- Links the elbow of a robot with 60 kg payload to its wrist, and carries four motors.
- Datum: elbow axis, on the arm's middle plane; x forward, y left, z up.
- Elbow, right: reducer face at y −100, 168 mm across, twelve M12 threads on a 130 circle.
- Elbow, left: motor face at y 62, pilot 180, four M12 on 215. Its pinion crosses to the reducer, through a 55 x 10 bearing and a 62 x 7 seal in the right wall.
- Wrist: face at x 430, centred on z 145, 186 across; pilot 140, twelve M8 on 162.
- Rear: three 126 mm square motors behind x −230. One is on the wrist's line, one 160 below and one 160 left; belts join these two to shafts on that line. Each of these two is on a plate that slides to tension its belt, held by four M6 at 74 x 141. The first is on a round adapter: spigot 136, four M6 on 158.
- The outer shaft needs a 52 x 7 bearing at x −171.
- Elbow stops: a lug on the arm's right meets two 50 mm buffers on the link arm, centred on y −137, just past −120° and 158°. They bear the drive's peak.
- Cables cross the arm at x 240, z 84, in grommets for 48 mm holes. Their bracket is on the right at x 312, z 118, on two M8, 48 apart. Two pads on top take extra loads.
- Elbow drive peak 4,000 Nm; the load's centre is about 1 m out.
- Its weight loads the shoulder.
- 400 a year.

Weight counts here, and the shape must enclose shafts, belts and a pinion. A hollow aluminium casting suits that: A356 in sand round cores, hardened to T6 and milled from five sides. A few threads need other angles: one M10 from below, two M10 on the left that lean by 2° and 13°, and an M8 for the elbow's zero gauge, through the stop lug at 40° above the arm's line. At 400 a year a metal mould wouldn't pay.

The walls are about 10 to 15 mm. At x 320 the peak moment is still about 2,700 Nm. The tube there is 188 x 193 mm, with a section modulus near 300 cm³, so the stress is about 9 MPa. Stiffness and castability set the wall, not strength.

The stop lug is loaded harder. The peak of 4,000 Nm, met 135 mm from the elbow axis, is about 30 kN, and it acts 42 mm out from the wall. The lug's root is about 60 x 46 mm, with a section modulus near 21 cm³, so the stress is about 60 MPa. That is less than half the alloy's yield strength.

The body is deep round the elbow and tapers to a round 186 mm front, the size of the wrist joint. A box grows out on the left for the side motor and its belt. A cross web near the rear holds the shaft bearing close to the pulleys.

The reducer's screws go in from inside the elbow, through 22 mm of metal, so they can be reached before the motor closes the hole.

The part in build123d (millimetres):

```python
"""Forearm."""

from functools import cache
from math import cos, hypot, radians, sin, tan
from typing import NamedTuple
from build123d import *

X, Y, Z = Vector(1, 0, 0), Vector(0, 1, 0), Vector(0, 0, 1)
PITCH = {3: 0.5, 4: 0.7, 5: 0.8, 6: 1, 8: 1.25, 10: 1.5, 12: 1.75, 16: 2, 20: 2.5}  # ISO 261 coarse
CLEAR = {3: 3.4, 4: 4.5, 5: 5.5, 6: 6.6, 8: 9, 10: 11, 12: 13.5, 16: 17.5, 20: 22}  # ISO 273 medium
LEAD_IN = 0.5  # chamfer on seats, spigots and shaft ends
O_RING_LEAD_IN = (0.9, 2.5)  # ISO 3601-2: 20 degrees, so much wider and so long
PRESS = 0.01  # goes on a shaft under a bearing ring, and comes off the seat round one
DRAFT = 1.5
STOCK = 4  # cast on a face that is machined


def facing(origin, normal, across=None):
    """The plane through origin that looks along normal."""
    return Plane(origin, x_dir=across or (X if abs(normal.X) < 1e-6 else Y), z_dir=normal)


def polar(radius, angle):
    return radius * cos(radians(angle)), radius * sin(radians(angle))


def ring(circle, count, start=0):
    """Points evenly spaced on a pitch circle of that diameter."""
    return tuple(polar(circle / 2, start + 360 * k / count) for k in range(count))


def grid(xs, ys):
    return tuple((x, y) for x in xs for y in ys)


def spun(outline, on=Plane.XY, blend=0):
    """The solid that a closed outline of (radius, z) sweeps about the plane's normal; blend rounds its corners."""
    with BuildPart() as solid:
        with BuildSketch(Plane.XZ) as section:
            Polygon(*outline, align=None)
            if blend:
                fillet([v for v in section.vertices() if v.X > 1e-6], blend)
        revolve(axis=Axis.Z)
    return on * solid.part.solid()


def peg(on, d, start, end, draft=0):
    """A round boss along the plane's normal, d across at start, drafted toward end."""
    return spun([(0, start), (d / 2, start), (d / 2 - abs(end - start) * tan(radians(draft)), end), (0, end)], on)


def lug(on, width, height, reach, back=0, corner=8, edge=4):
    """A cast pad with round corners, drafted away from its plane: reach ahead of it, and back behind it."""
    with BuildPart() as pad:
        with BuildSketch() as outline:
            RectangleRounded(width, height, corner)
        extrude(outline.sketch, amount=reach, taper=DRAFT)
        if back:
            extrude(outline.sketch, amount=-back, taper=DRAFT)
        if edge:
            levels = pad.edges().group_by(Axis.Z)
            fillet(levels[-1] + (levels[0] if back else []), edge)
    return on * pad.part.solid()


class Holes(NamedTuple):
    """Holes into a face. kind: drill, ream, tap (blind) or nut (tapped through). head: a counterbore's diameter and depth. fine: a fine thread's pitch.
    runout: how many pitches the drill goes past the thread."""
    on: Plane
    at: tuple
    d: float
    depth: float
    kind: str = "drill"
    head: tuple = ()
    fine: float = 0
    runout: float = 3

    @property
    def pitch(self):
        return self.fine or PITCH[self.d]

    @property
    def pilot(self):
        """Diameter and depth of the hole that is drilled first."""
        if self.kind in ("tap", "nut"):
            return self.d - self.pitch, self.depth + self.runout * self.pitch
        return (self.d - 0.3, self.depth + 1.5) if self.kind == "ream" else (self.d, self.depth)

    def places(self, lift=0):
        return [self.on.location * Pos(x, y, lift) for x, y in self.at]

    def solids(self):
        sizes = [*([self.head] if self.head else []), (self.d, self.depth), *([self.pilot] if self.kind in ("tap", "ream") else [])]
        outline, top = [(0, 0)], 0
        for d, depth in sizes:
            outline += [(d / 2, top), (d / 2, -depth)]
            top = -depth
        hole = spun([*outline, (0, top)] if self.depth else [(0, 0), (self.d / 2, 0), (0, -0.3 * self.d)])
        return [place * hole for place in self.places()]


class Seat(NamedTuple):
    """A stepped bore into a face, as (diameter, depth) from the mouth inward, each step with a lead-in."""
    on: Plane
    steps: tuple
    for_o_ring: bool = False

    def solids(self):
        outline, top = [(0, 0)], 0
        wider, long = O_RING_LEAD_IN if self.for_o_ring else (LEAD_IN, LEAD_IN)
        for d, depth in self.steps:
            outline += [(d / 2 + wider, top), (d / 2, top - long), (d / 2, -depth)]
            top = -depth
        return [spun([*outline, (0, top)], self.on)]


class Spot(NamedTuple):
    """Round or ring-shaped machined faces: what stands on them, up to high, is cut away."""
    on: Plane
    d: float
    high: float
    inner: float = 0
    at: tuple = ((0, 0),)

    def solids(self):
        cut = spun([(self.inner / 2, 0), (self.d / 2, 0), (self.d / 2, self.high), (self.inner / 2, self.high)])
        return [self.on.location * Pos(x, y) * cut for x, y in self.at]


class Flat(NamedTuple):
    """A rectangle that is face-milled right across."""
    on: Plane
    length: float
    width: float
    high: float

    def solids(self):
        return [self.on * Solid.make_box(self.length, self.width, self.high, Plane((-self.length / 2, -self.width / 2, 0)))]


CENTRE = ((0, 0),)


def tapped(origin, normal, d, depth, kind="tap"):
    """One threaded hole."""
    return Holes(Plane(origin, z_dir=normal), CENTRE, d, depth, kind)


def machine(*features):
    """Cuts the features from the part that is being built."""
    add([solid for feature in features for solid in feature.solids()], mode=Mode.SUBTRACT, clean=False)


def even(rows, count):
    """Rows at even steps, on curves that pass through the given ones and never overshoot them."""
    spans = [hypot(b[0] - a[0], max(abs(v - u) for u, v in zip(a[1:5], b[1:5]))) for a, b in zip(rows, rows[1:])]
    rates = [[(v - u) / h for u, v in zip(a, b)] for a, b, h in zip(rows, rows[1:], spans)]
    slopes = [rates[0], *([2 * p * q / (p + q) if p * q > 0 else 0 for p, q in zip(a, b)] for a, b in zip(rates, rates[1:])), rates[-1]]
    for i in range(count):
        s, k = i * sum(spans) / (count - 1), 0
        while k < len(spans) - 1 and s > spans[k]:
            s, k = s - spans[k], k + 1
        t, h = s / spans[k], spans[k]
        yield [(1 + 2 * t) * (1 - t) ** 2 * a + t * (1 - t) ** 2 * h * p + t * t * (3 - 2 * t) * b + t * t * (t - 1) * h * q
               for a, b, p, q in zip(rows[k], rows[k + 1], slopes[k], slopes[k + 1])]


def oval(y0, y1, half, full0, full1, slope):
    """Half a section as Bezier curves: y0 to y1 on the parting, half high. full: 0.55 is an ellipse, 1 nearly square."""
    mid, lean = (y0 + y1) / 2, slope * half
    left, right = ([(y, 0), (y + way * lean * full, half * full), (mid + (y + way * lean - mid) * full, half), (mid, half)]
                   for y, way, full in ((y0, 1, full0), (y1, -1, full1)))
    return [left, right[::-1]]


def lofted(rows, on=Plane.XY, section=oval, count=24):
    """A smooth casting along the plane's x through rows (x, the section's sizes), parted on that plane."""
    rows, wires = list(even(rows, count)), []
    for k, (x, *sizes) in enumerate(rows):
        a, b = rows[max(k - 1, 0)], rows[min(k + 1, count - 1)]
        steep = min(hypot(1, max(abs(b[1] - a[1]), abs(b[2] - a[2])) / (b[0] - a[0])), 3)
        curves = section(*sizes, tan(radians(DRAFT)) * steep)
        curves += [[(y, -z) for y, z in curve[::-1]] for curve in curves[::-1]]
        wires.append(on * Wire([Edge.make_bezier(*((x, y, z) for y, z in curve)) for curve in curves]))
    return Solid.make_loft(wires)


ELBOW_OFFSET = 145


class Servo(NamedTuple):
    """A servo motor with an IEC 60072 flange. z runs out along the shaft from the flange face."""
    square: float
    length: float
    pilot: float
    circle: float
    screw: int
    flange: float
    shaft: float
    shaft_length: float
    collar: float

    @property
    def holes(self):
        return ring(self.circle, 4, 45)


class MainReducer(NamedTuple):
    """A two-stage cycloidal reducer. z runs from the carrier's face toward the link that holds the ring."""
    carrier: float
    body: float
    flange: float
    flange_from: float
    flange_to: float
    length: float
    carrier_holes: tuple
    carrier_screw: int
    ring_holes: tuple
    ring_screw: int
    module: float
    pins: int
    throw: float
    eccentric: float
    notch: float

    def dowel_hole(self, on, side=-1):
        """One diamond dowel between two screws clocks the ring, and so its zeroing notches, to the link."""
        return Holes(on, ((side * hypot(*self.ring_holes[0]), 0),), RING_DOWEL_D, RING_DOWEL_LENGTH / 2 + 1, "ream")


MAIN_MOTOR = Servo(192, 255, 180, 215, 12, 14, 32, 46, 6)
STOP_LUG_ANGLE = 40.3  # the forearm's stop lug, about the elbow
MEDIUM = MainReducer(168, 208, 248, 6, 36, 108, ring(130, 12, 15), 12, ring(229, 20, 9), 10, 1.25, 40, 1.5, 37.5, STOP_LUG_ANGLE - 90)  # A3
CARRIER_RECESS = 4
RING_DOWEL_D = 10
RING_DOWEL_LENGTH = 24
FLANGE_NOTCH = 10
ELBOW_R = 125
A3_CARRIER_Y = -100
FOREARM_REAR = -230
FOREARM_FRONT = 430
SIDEWAYS = Plane.XZ
FOREARM_ROWS = [(-234, -86, 236, 86, 0.95, 0.98), (-150, -88, 240, 90, 0.95, 0.98), (-70, -104, 241, 93, 0.95, 0.96), (0, -119, 241, 95, 0.98, 0.94),
                (70, -106, 241, 95, 0.98, 0.9), (160, -58, 240, 95, 0.95, 0.84), (250, 10, 240, 95, 0.82, 0.74), (320, 46, 239, 94, 0.62, 0.6),
                (370, 52, 238, 93, 0.56, 0.56), (438, 52, 238, 93, 0.56, 0.56)]
FOREARM_ROOM_ROWS = [(-214, -74, 226, 76, 0.92, 0.95), (-150, -77, 226, 79, 0.92, 0.95), (-70, -92, 226, 82, 0.92, 0.94), (0, -106, 226, 84, 0.95, 0.92),
                     (70, -93, 226, 84, 0.95, 0.88), (160, -44, 226, 84, 0.92, 0.82), (250, 24, 226, 84, 0.8, 0.72), (320, 59, 226, 82, 0.6, 0.58),
                     (402, 65, 225, 80, 0.56, 0.56)]
BELT_CENTRES = 160  # from the A4 axis to the lower and to the left motor
BELT_BOX = Plane((0, 0, ELBOW_OFFSET), x_dir=X, z_dir=Y)
BELT_BOX_ROWS = [(20, -25, 166), (95, -62, 154), (170, -108, 144), (236, -146, 136)]  # out to the left, front end, height
A3_MOTOR_Y, A3_MOTOR_TURN = 62, 25
ELBOW = facing((0, 0, 0), Y)
A3_GEAR = facing((0, A3_CARRIER_Y, 0), -Y)
ELBOW_FACE = Spot(A3_GEAR.offset(CARRIER_RECESS), 256, 6)
ELBOW_BEARING_Z = -22  # from the carrier's face
ELBOW_SEAT = Seat(ELBOW_FACE.on, ((MEDIUM.carrier, CARRIER_RECESS), (62, 11), (55 - PRESS, CARRIER_RECESS - ELBOW_BEARING_Z), (50, 38)))  # carrier, seal, bearing
ELBOW_GROOVE = Spot(facing(A3_GEAR.offset(ELBOW_BEARING_Z + 12.1).origin, Y), 58, 2.1)  # DIN 472 55
A3_MOTOR_FACE = Spot(ELBOW.offset(A3_MOTOR_Y), 254, 6)
A3_MOTOR_SEAT = Seat(A3_MOTOR_FACE.on, ((MAIN_MOTOR.pilot, 30),))
A3_MOTOR_HOLES = Holes(A3_MOTOR_FACE.on, ring(MAIN_MOTOR.circle, 4, 45 + A3_MOTOR_TURN), MAIN_MOTOR.screw, 19, "tap")
ELBOW_SCREW_SEATS = Holes(ELBOW.offset(-69), MEDIUM.carrier_holes, 31, 9)
ELBOW_CARRIER_HOLES = Holes(A3_GEAR, MEDIUM.carrier_holes, CLEAR[MEDIUM.carrier_screw], 28)
REAR_FACE = Flat(facing((FOREARM_REAR, 75, 75), -X), 340, 340, 6)
WRIST_MOTOR_FACES = {"A4": facing((FOREARM_REAR, 0, ELBOW_OFFSET - BELT_CENTRES), -X, Z), "A5": facing((FOREARM_REAR, BELT_CENTRES, ELBOW_OFFSET), -X)}
MOTOR_PLATE_W = 162
MOTOR_PLATE_HOLES = [Holes(on, grid([-37, 37], [-70.5, 70.5]), 6, 11, "tap") for on in WRIST_MOTOR_FACES.values()]
LANTERN_SEAT = Seat(facing((FOREARM_REAR, 0, ELBOW_OFFSET), -X), ((136, 17),))
LANTERN_HOLES = Holes(LANTERN_SEAT.on, ring(158, 4, 45), 6, 10, "tap")
FOREARM_EARTH_HOLE = tapped((FOREARM_REAR, 70, 68), -X, 6, 18, "nut")
BELT_PORT_SPOTS = [Spot(facing((-188, 234, ELBOW_OFFSET), Y), 50, 4), Spot(facing((-188, -86, 65), -Y), 50, 4)]  # a gauge reaches each belt
BELT_PORTS = [Seat(spot.on, ((36, 12),)) for spot in BELT_PORT_SPOTS]
BRIDGE_X = -177  # face of the web that carries the A4 tube
BRIDGE_FACE = Spot(facing((BRIDGE_X, 0, ELBOW_OFFSET), -X), 84, 8)
A4_BEARING_X = BRIDGE_X + 6  # this bearing locates the tube: it lies between a shoulder and a circlip
BRIDGE_SEAT = Seat(BRIDGE_FACE.on, ((52 - PRESS, A4_BEARING_X + 7 - BRIDGE_X), (48, 28)))  # the relief round the tube goes right through the web
BRIDGE_GROOVE = Spot(facing((A4_BEARING_X - 2.15, 0, ELBOW_OFFSET), X), 55, 2.15)  # DIN 472 52
FRONT_FACE = Spot(facing((FOREARM_FRONT, 0, ELBOW_OFFSET), X), 200, 10, inner=70)
WRIST_PILOT, WRIST_SPIGOT, SPIGOT_RELIEF = 140, 5, 0.5  # the wrist seats on the face round its spigot
FRONT_SEAT = Seat(FRONT_FACE.on, ((WRIST_PILOT, WRIST_SPIGOT + SPIGOT_RELIEF), (90, 30)))
FRONT_HOLES = Holes(FRONT_FACE.on, ring(162, 12, 15), 8, 19, "tap")
FRONT_DOWEL = Holes(FRONT_FACE.on.offset(-WRIST_SPIGOT - SPIGOT_RELIEF), ((0, 59),), 8, 9, "ream")
TOP_PAD_X, TOP_PAD_Z = (-135, 215), 252  # pads for the supplementary load
TOP_FLATS = [Flat(facing((x, 0, TOP_PAD_Z), Z, Y), 170, 44, 5) for x in TOP_PAD_X]
TOP_HOLES = [Holes(flat.on, grid([-50, 50], [0]), 8, 14, "tap") for flat in TOP_FLATS]
CROSSING_X, CROSSING_Z = 240, 84  # where the harness crosses the forearm
CROSSING_SPOTS = [Spot(facing((CROSSING_X, side * 89, CROSSING_Z), Y * side), 58, 8) for side in (1, -1)]
CROSSINGS = [Seat(spot.on, ((48, 20),)) for spot in CROSSING_SPOTS]
ELBOW_PAD_ANGLE = -38  # the bracket stands upright when the forearm is folded down
ELBOW_PAD = Spot(facing((312, -97, 118), -Y, Vector(cos(radians(ELBOW_PAD_ANGLE)), 0, sin(radians(ELBOW_PAD_ANGLE)))), 96, 5)
ELBOW_PAD_HOLES = Holes(ELBOW_PAD.on, grid([-24, 24], [0]), 8, 27, "nut")
FOREARM_HOLDER_HOLES = [tapped((140, 94.4, 128), (0, 1, 0.04), 10, 13, "nut"), tapped((-185, 185, 73.8), (0, 0.06, -1), 10, 12, "nut"), tapped((-205, BELT_BOX_ROWS[-1][0], 106), Y, 10, 12, "nut")]
LINE_CLIP_HOLE = tapped((140, 88.1, 184), (0, 1, 0.23), 10, 15, "nut")
STOP_LUG_ON = facing((0, -84, 0), -Y, Vector(cos(radians(STOP_LUG_ANGLE)), 0, sin(radians(STOP_LUG_ANGLE))))
STOP_LUG, STOP_LUG_H = ((128.5, -39.3), (185, -11.5), (185, 34), (128.5, 14.5)), 76  # its flanks meet the buffers flat
ELBOW_GAUGE_R = 184
ELBOW_GAUGE_HOLE = tapped(A3_GEAR.offset(MEDIUM.flange_to - FLANGE_NOTCH).origin + STOP_LUG_ON.x_dir * ELBOW_GAUGE_R, STOP_LUG_ON.x_dir, 8, 56, "nut")


def belt_box(wall=0, rear=FOREARM_REAR - STOCK):
    """The box on the forearm's left that carries the A5 motor; with a wall, the room in it."""
    with BuildPart() as box:
        for y, front, height in BELT_BOX_ROWS:
            with BuildSketch(BELT_BOX.offset(min(y, BELT_BOX_ROWS[-1][0] - wall))) as section:
                with Locations((rear - 40, 0)):
                    Rectangle(front - wall - rear + 40, height - 2 * wall, align=(Align.MIN, Align.CENTER))
                fillet(section.vertices(), 30 - wall)
        loft()
        fillet(box.faces().sort_by(Axis.Y)[-1].edges(), 16 - wall)
        if not wall:
            add(lug(facing((rear, BELT_BOX_ROWS[0][0] + 5, ELBOW_OFFSET), Y), 52, MOTOR_PLATE_W + 10, 190), clean=False)  # flange for the motor's plate
        split(bisect_by=Plane.YZ.offset(rear))
    return box.part


@cache
def forearm_outside():
    with BuildPart() as stop:
        with BuildSketch(STOP_LUG_ON) as outline:
            Polygon(*STOP_LUG, align=None)
            fillet(outline.vertices(), 7)
        extrude(amount=STOP_LUG_H, taper=DRAFT)
        fillet(stop.edges().group_by(Axis.Y)[0], 3)
    with BuildPart() as arm:
        add(lofted(FOREARM_ROWS, SIDEWAYS))
        add(belt_box(rear=FOREARM_REAR - STOCK + 1), clean=False)
        face = A3_CARRIER_Y - CARRIER_RECESS - STOCK
        add(spun([(0, face), (ELBOW_R - 1, face), (ELBOW_R + 2, 0), (ELBOW_R, A3_MOTOR_Y + STOCK), (0, A3_MOTOR_Y + STOCK)], ELBOW), clean=False)
        add(spun([(0, A3_MOTOR_Y + 3), (131, A3_MOTOR_Y + 3), (137, 260), (0, 260)], ELBOW, 3), mode=Mode.SUBTRACT, clean=False)
        for x in TOP_PAD_X:
            add(lug(facing((x, 0, TOP_PAD_Z - 22), Y), 32, 52, 70, 70, 6, 0), clean=False)
        add([lug(ELBOW_PAD.on.offset(-18), 76, 34, 21, edge=0), stop.part], clean=False)
    return arm.part


@cache
def forearm_room():
    shafts = facing((0, 0, ELBOW_OFFSET), X)
    with BuildPart() as room:
        add(lofted(FOREARM_ROOM_ROWS, SIDEWAYS, count=18))
        add(belt_box(10, FOREARM_ROOM_ROWS[0][0] + 0.5), clean=False)
        # Bosses behind the A3 reducer, its bearing, the stop lug and the motor, and the bridge for the A4 tube's bearing
        add([peg(ELBOW, 196, -120, -75, DRAFT), peg(ELBOW, 80, -100, -71, DRAFT), peg(facing(STOP_LUG_ON.x_dir * 145, Y), 120, -120, -73, DRAFT),
             peg(ELBOW, 276, 160, A3_MOTOR_Y - 26, DRAFT)], mode=Mode.SUBTRACT, clean=False)
        add(peg(ELBOW, 288, 160, A3_MOTOR_Y - 6, DRAFT), mode=Mode.SUBTRACT, clean=False)
        add(lug(facing((BRIDGE_X + 16, 0, 80), Y), 18, 360, 12, 12, 5, 3), mode=Mode.SUBTRACT, clean=False)
        add(spun([(0, BRIDGE_X - 5), (36, BRIDGE_X - 4), (36, BRIDGE_X + 20), (0, BRIDGE_X + 21)], shafts, 3), mode=Mode.SUBTRACT, clean=False)
        # Cored openings
        add([peg(ELBOW, 172, 20, 120), peg(shafts, 82, 380, 490), peg(shafts, 42, BRIDGE_X - 10, BRIDGE_X + 30), peg(LANTERN_SEAT.on, 128, -30, 50),
             *(peg(on, 102, -30, 50) for on in WRIST_MOTOR_FACES.values())], clean=False)
    return room.part


with BuildPart() as arm:
    add(forearm_outside(), clean=False)
    add(forearm_room(), mode=Mode.SUBTRACT, clean=False)
    machine(ELBOW_FACE, ELBOW_SEAT, ELBOW_GROOVE, ELBOW_CARRIER_HOLES, A3_MOTOR_FACE, A3_MOTOR_SEAT, A3_MOTOR_HOLES, ELBOW_SCREW_SEATS,
            *CROSSING_SPOTS, *CROSSINGS, ELBOW_PAD, ELBOW_PAD_HOLES, *BELT_PORT_SPOTS, *BELT_PORTS, *FOREARM_HOLDER_HOLES, LINE_CLIP_HOLE, ELBOW_GAUGE_HOLE)
    machine(REAR_FACE, *MOTOR_PLATE_HOLES, LANTERN_SEAT, LANTERN_HOLES, BRIDGE_FACE, BRIDGE_SEAT, BRIDGE_GROOVE, FOREARM_EARTH_HOLE)
    machine(FRONT_FACE, FRONT_SEAT, FRONT_HOLES, FRONT_DOWEL, *TOP_FLATS, *TOP_HOLES)

result = arm.part
```
